Each aileron of our unmanned aircraft turns on one hinge rod, so 48 are needed a year.

Take the inboard face of the inboard hinge rib as datum. The outboard rib's outer face is at 1,016 mm. Each of these ribs is 4 mm thick, and a third stands near the middle. All three hold bronze bushes with a 6.08 mm bore. The aileron's ribs, bored 6.2 mm, and a control horn are bonded on the rod between them. A separate pin passes the servo's torque to the aileron, whose own closed skin stiffens it along the span.

At 25 m/s and full deflection the air load is about 33 N over the whole length. The rod goes into the inboard rib first, and everything else is threaded on it from the outboard end. It must not stand out past the ribs. Keep it light.

Little force reaches this rod. Of the 33 N the middle bush takes about 21 N, and the torque goes through the other pin. The pushrod's pull on the horn does come back through the rod to that bush: up to about 130 N when the servo stalls at 4 N m on its 32 mm arm. The horn sits only 3.5 mm from the bush, middle to middle, so this pull bends the tube to less than 30 MPa, which 7075 bears easily. What counts is a straight, smooth bearing surface and low mass.

I use 7075 aluminium tube, 6 mm outside with a 1 mm wall, sawn to 1,016 mm. That brings both ends flush with the outer faces of the ribs. It weighs 45 g, where a solid rod would weigh 81 g.

On its own the tube would bow about 3 mm between bushes under the full load. It relies on the aileron's skin, bonded to it through the ribs, to keep the hinge line straight.

The diameter is constant, with no shoulders or holes, so the other ribs, bushes and horn slide on from the outboard end.

The part in FreeCAD (millimetres):

```python
"""Aileron rod. z runs outboard along it from the middle of the middle rib; the inboard rib's inboard face, the brief's datum, is at z = -506.5."""

import FreeCAD as App
import Part
from FreeCAD import Vector

PLY = 4
SPAR_WALL = 1
HINGE_D = 6
FLAP_PLAY = 0.5
SERVO_RIB = 3
HORN_PLATE = 3
HORN_X = SERVO_RIB / 2 + FLAP_PLAY
AILERON_X = 1272
AILERON_LENGTH = 500
AILERON_BAY = (AILERON_X - HORN_X - AILERON_LENGTH - FLAP_PLAY, AILERON_X + HORN_X + HORN_PLATE + AILERON_LENGTH + FLAP_PLAY)


def both(size):
    return -size / 2, size / 2


def tube(d, wall, start, end):
    base = Vector(0, 0, start)
    outer = Part.makeCylinder(d / 2, end - start, base)
    inner = Part.makeCylinder(d / 2 - wall, end - start, base)
    return outer.cut(inner)


def make_hinge_rod(start, end):
    return tube(HINGE_D, SPAR_WALL, start, end)


AILERON_ROD = tuple(x - AILERON_X + s for x, s in zip(AILERON_BAY, both(2 * PLY)))

result = make_hinge_rod(*AILERON_ROD)
Part.show(result)
```
